- A cross frame in the middle of a drone's foam pod. With a second frame behind, it hangs the pod, about 0.7 kg with contents, from the tail boom.
- Datum: the axis of the keel tube, 12 mm outside, which runs through lengthwise.
- Boom: 12 mm outside, 0.5 mm wall, 61 mm above. It starts 8 mm ahead of the frame's plane. Its fixing must be reachable from outside, over the roof, which has a slot 34 mm wide along the boom.
- Pod inside: 90 mm wide, roof at +69 mm, hatch at -64 mm. Sides are 3 mm foam, held by a screw each at +40 mm.
- A 2 mm tray passes through, its underside at -19 mm. Decks start on both sides, undersides at +9 mm. Tray and decks are screwed on 9.5 mm ahead of and behind the plane, 26 mm either side of centre.
- Battery leads pass below the tray.
- Landings: three times the weight. Two a year.

So many fixings in one light frame suit sintered PA12. The frame is 2.5 mm thick with 5 mm side rims, and is printed lying in the layers.

A 12 mm long hub is bonded on the keel. A strut of 8 x 3 mm rises to a slit collar on the boom. Even if it carries the whole pod at three times its weight, 21 N on 24 mm² is under 1 MPa. A cross pin stops the collar from turning, and its ear is tilted 30° so that a key reaches the screw over the roof.

Four 7 mm posts stand between tray and decks and take tapping screws from both ends. The frame is open below a tie bar under the tray, which leaves 80 x 40 mm for the battery leads.

At each side a boss reaches 2.5 mm into the 3 mm foam. The washer seats on it and squeezes the foam by only 0.5 mm. The bosses hold M3 inserts.

The part in build123d (millimetres):

```python
"""Middle former.

Heights count from the ground the drone stands on: the keel tube's axis, the brief's datum, lies at z = 162. The frame's plane is x = 0, and x points to the tail.
"""

import math
from build123d import *

TUBE = 12
RAIL_Z = 223
KEEL_Z = 162
SIDES = (-1, 1)
PLAY, BOND, LEAD_IN = 0.2, 0.3, 0.5  # on the diameter: the play in a clamp, and the room for epoxy in a closed seat
COLLAR, SLIT = 17, 2.5  # an M3 screw and a trapped lock nut draw the collar on its tube, half a turn past snug; the slit stays open, also on a bore that is printed large
CROSS_PIN = 3
CROSS_PIN_LENGTH = 18
PINCH, EAR, HEAD_SEAT, NUT_SEAT, NUT_TRAP = 8.5, 9, 6, 5, 3
M3_CLEAR = 3.4
M3_NUT_FLATS = 5.7
WASHER_SEAT = 7.6
INSERT_HOLE, INSERT_DEPTH = 4, 8
WING_Z = 251
FOAM = 3
POD_WIDTH = 96
POD_INSIDE = POD_WIDTH - 2 * FOAM
POD_CORNERS = [(31, 170, 10), (71, 184, 60), (206, 211, 12), (227, 236, 14), (335, 226, 200), (462, 191, 18), (443, 128, 50), (413, 105, 25), (180, 91, 150), (61, 108, 25), (44, 126, 20)]  # x, z, radius
HATCH_FLAT = 7
SEAM = 0.4
BOOM_SLOT = 34
FRONT_FORMER_X, FORMER_PITCH, FORMER, FORMER_RIM = 95, 153, 2.5, 5
FORMERS_X = [FRONT_FORMER_X + k * FORMER_PITCH for k in range(3)]
HUB_END, HUB_PIN, HUB_PIN_END = 6, 6, 10  # a former's hub on the keel; the outer two are longer, for a cross pin
SIDE_SCREWS_Z, BOSS_D, BOSS_HEIGHT = (137, 202, 126), 8, FOAM - 0.5  # each washer seats on its boss and presses the foam in
PLY = 2
DECK_Z = 171
TRAY_Z = 143
DECK_POST, DECK_POST_D, PILOT = (9.5, 26), 7, 2.3
MAGNET_D, MAGNET_HEIGHT, MAGNET_AHEAD, MAGNET_Y = 5, 2, 8, 39
MAGNET_X, MAGNET_FACE, MAGNET_WALL = FORMERS_X[2] - MAGNET_AHEAD, 4, 1.6


def way(flat):
    return (flat[1] - flat[0]).normalized()


def inward(flat):
    """Outlines run clockwise: the material lies to the right."""
    return Vector(way(flat).Y, -way(flat).X)


def rounded(corners, closed=True):
    """The flats that are left of a polygon when each corner (x, y, radius) is rounded."""
    points, cuts = [Vector(x, y) for x, y, _ in corners], []
    for k, (_, _, radius) in enumerate(corners):
        turn = (points[k] - points[k - 1]).get_angle(points[(k + 1) % len(points)] - points[k])
        cuts.append(radius * math.tan(math.radians(turn) / 2))
    pairs = [(k, (k + 1) % len(points)) for k in range(len(points) - (not closed))]
    return [(points[a] + way((points[a], points[b])) * cuts[a], points[b] - way((points[a], points[b])) * cuts[b]) for a, b in pairs]


def shifted(flats, depth):
    return [(f[0] + inward(f) * depth, f[1] + inward(f) * depth) for f in flats]


def at_x(flat, x):
    return flat[0] + way(flat) * ((x - flat[0].X) / way(flat).X)


def on_skin(flat, x, y=0):
    """A plane on a skin's outer face, its z pointing inward."""
    point, along, down = at_x(flat, x), way(flat), inward(flat)
    return Plane((point.X, y, point.Y), x_dir=(along.X, 0, along.Y), z_dir=(down.X, 0, down.Y))


def trace(flats, closed=False):
    for flat, following in zip(flats, [*flats[1:], flats[0] if closed else None]):
        Line(*flat)
        if following and (following[0] - flat[1]).length > 0.001:
            TangentArc(flat[1], following[0], tangent=way(flat))


def outline(flats, plane=Plane.XZ, closed=True):
    with BuildSketch(plane) as sketch:
        with BuildLine():
            trace(flats, closed)
            if not closed:
                Line(flats[-1][1], flats[0][0])
        make_face()
    return sketch.sketch


POD = rounded(POD_CORNERS)
HATCH_LINE = POD[HATCH_FLAT]


def pin(plane, diameter, start, end, at=(0, 0), mode=Mode.ADD):
    with BuildSketch(plane.offset(start)) as sketch:
        with Locations(at):
            Circle(diameter / 2)
    extrude(sketch.sketch, amount=end - start, dir=plane.z_dir, mode=mode)


def drill(plane, diameter, start, end, at=(0, 0)):
    pin(plane, diameter, start, end, at, Mode.SUBTRACT)


def block(xs, ys, zs, mode=Mode.ADD):
    with Locations((min(xs), min(ys), min(zs))):
        Box(abs(xs[1] - xs[0]), abs(ys[1] - ys[0]), abs(zs[1] - zs[0]), align=Align.MIN, mode=mode)


def turned(profile, plane=Plane.XY, mode=Mode.ADD):
    """A profile of (radius, height), revolved about the plane's z."""
    with BuildSketch(Plane(plane.origin, x_dir=plane.x_dir, z_dir=-plane.y_dir)) as sketch:
        Polygon(*profile, align=None)
    revolve(sketch.sketch, Axis(plane.origin, plane.z_dir), mode=mode)


def bore(plane, diameter, floor, mouth, through=False, play=BOND):
    """A seat for a tube, with its play and a lead-in at each open end."""
    r, lead = (diameter + play) / 2, math.copysign(LEAD_IN, mouth - floor)
    start = [(r + LEAD_IN, floor), (r, floor + lead)] if through else [(r, floor)]
    turned([(0, floor), *start, (r, mouth - lead), (r + LEAD_IN, mouth), (0, mouth)], plane, Mode.SUBTRACT)


def screw_plane(clamp):
    """A clamp's z is the tube's axis, and its ear points along x. This plane lies in the slit, its z toward the screw's head."""
    return Plane(clamp.origin + clamp.x_dir * PINCH, x_dir=clamp.z_dir, z_dir=clamp.y_dir)


def pin_plane(clamp):
    """The cross pin goes through the tube's axis, beside the screw and parallel to it."""
    return Plane(clamp.origin, x_dir=clamp.z_dir, z_dir=clamp.y_dir)


def pin_hole(plane):
    drill(plane, CROSS_PIN, -CROSS_PIN_LENGTH / 2, CROSS_PIN_LENGTH / 2)


def collar(clamp, start, end):
    pin(clamp, COLLAR, start, end)
    with BuildSketch(screw_plane(clamp).offset(-NUT_SEAT - NUT_TRAP)) as ear:
        Circle(EAR / 2)
        Rectangle(EAR, PINCH, align=(Align.CENTER, Align.MAX))
    extrude(ear.sketch, amount=NUT_SEAT + NUT_TRAP + HEAD_SEAT)


def pinch(clamp, start, end):
    """The slit, the screw's hole, the washer's spot face, the nut's trap and the cross pin's hole."""
    screw = screw_plane(clamp)
    with BuildSketch(clamp.offset(start)) as slit:
        Rectangle(PINCH + EAR, SLIT, align=(Align.MIN, Align.CENTER))
    extrude(slit.sketch, amount=end - start, mode=Mode.SUBTRACT)
    drill(screw, M3_CLEAR, -NUT_SEAT, HEAD_SEAT)
    drill(screw, WASHER_SEAT, HEAD_SEAT, COLLAR / 2)
    with BuildSketch(screw.offset(-NUT_SEAT)) as trap:
        RegularPolygon(M3_NUT_FLATS / 2, 6, major_radius=False)
    extrude(trap.sketch, amount=NUT_SEAT - COLLAR / 2, mode=Mode.SUBTRACT)
    pin_hole(pin_plane(clamp))


def open_clamp(clamp, start, end):
    bore(clamp, TUBE, start, end, through=True, play=PLAY)
    pinch(clamp, start, end)


def along_x(origin, ear):
    return Plane(origin, x_dir=ear, z_dir=(1, 0, 0))


UP = (0, 0, 1)
BOOM_CLAMP = along_x((6, 0, RAIL_Z), Vector(UP).rotate(Axis.X, -30))  # tilted, so that a key reaches it over the pod's roof
FRONT_HUB_PIN, REAR_HUB_PIN = (pin_plane(along_x((aft * HUB_PIN, 0, KEEL_Z), UP)) for aft in SIDES)


def in_hatch(x, y=0):
    """A plane on the hatch's inner face, its x forward and its z up."""
    return on_skin(HATCH_LINE, x, y).offset(FOAM)


index = 1
posts = SIDES

x, half, hung = FORMERS_X[index], POD_INSIDE / 2, index > 0
with BuildPart() as room:
    extrude(Pos(-x, 0, 0) * outline(shifted(POD, FOAM)), amount=half, both=True)
levels = sorted(point.Z for point, _ in room.part.find_intersection_points(Axis.Z))
floor, roof = levels[0], min(levels[-1], RAIL_Z - 2)
lower = [(floor - FORMER_RIM, TRAY_Z - FORMER_RIM), (TRAY_Z - SEAM, KEEL_Z - 4)] if index == 1 else [(floor + FORMER_RIM, KEEL_Z - 4)]
hub = (-HUB_PIN_END if index == 0 else -HUB_END, HUB_PIN_END if index == 2 else HUB_END)
with BuildPart() as former:
    with BuildSketch(Plane.YZ):
        Rectangle(POD_INSIDE, 2 * WING_Z)
        for low, high in (*lower, (KEEL_Z + 3, roof - FORMER_RIM)):
            with Locations((0, (low + high) / 2)):
                RectangleRounded(POD_INSIDE - 2 * FORMER_RIM, high - low, 4, mode=Mode.SUBTRACT)
    extrude(amount=FORMER / 2, both=True)
    add(room.part, mode=Mode.INTERSECT)
    keel = along_x((0, 0, KEEL_Z), UP)
    pin(keel, COLLAR - 1, *hub)
    for side in SIDES:
        boss = Plane((0, 0, SIDE_SCREWS_Z[index]), x_dir=(1, 0, 0), z_dir=(0, side, 0))
        root, top = half + BOSS_HEIGHT - INSERT_DEPTH - 1, half + BOSS_HEIGHT
        turned([(0, root), (BOSS_D / 2 + 1, root), (BOSS_D / 2 + 1, half), (BOSS_D / 2, half), (BOSS_D / 2, top - LEAD_IN), (BOSS_D / 2 - LEAD_IN, top), (0, top)], boss)
        drill(boss, INSERT_HOLE, top - INSERT_DEPTH, top)
        for toward in posts:
            at = (toward * DECK_POST[0], side * DECK_POST[1])
            block((0, at[0]), (at[1] - 1, at[1] + 1), (KEEL_Z - 4, KEEL_Z + 3))
            pin(Plane.XY, DECK_POST_D, TRAY_Z + PLY, DECK_Z, at)
            drill(Plane.XY, PILOT, TRAY_Z + PLY, TRAY_Z + PLY + 9, at)
            drill(Plane.XY, PILOT, DECK_Z - 9, DECK_Z, at)
    if hung:
        block((-FORMER, FORMER), (-BOOM_SLOT / 2, BOOM_SLOT / 2), (RAIL_Z, WING_Z), Mode.SUBTRACT)
        block((-4, 4), (-1.5, 1.5), (KEEL_Z, RAIL_Z))
        block((-FORMER / 2, FORMER / 2), (-6, 6), (roof - 1, RAIL_Z))
        collar(BOOM_CLAMP, -11, 5)
        open_clamp(BOOM_CLAMP, -11, 5)
    if index == 2:
        for side in SIDES:
            seat = Plane(Pos(-x, 0, 0) * in_hatch(MAGNET_X, side * MAGNET_Y).offset(MAGNET_FACE).location)
            with BuildSketch(seat):
                Circle(MAGNET_D / 2 + MAGNET_WALL)
                Rectangle(MAGNET_AHEAD, MAGNET_D + MAGNET_WALL, align=(Align.MAX, Align.CENTER))
            extrude(amount=MAGNET_HEIGHT + MAGNET_WALL)
            bore(seat, MAGNET_D, MAGNET_HEIGHT, 0)
    bore(keel, TUBE, *hub, through=True)
    if index != 1:
        pin_hole(REAR_HUB_PIN if hung else FRONT_HUB_PIN)

result = former.part
```
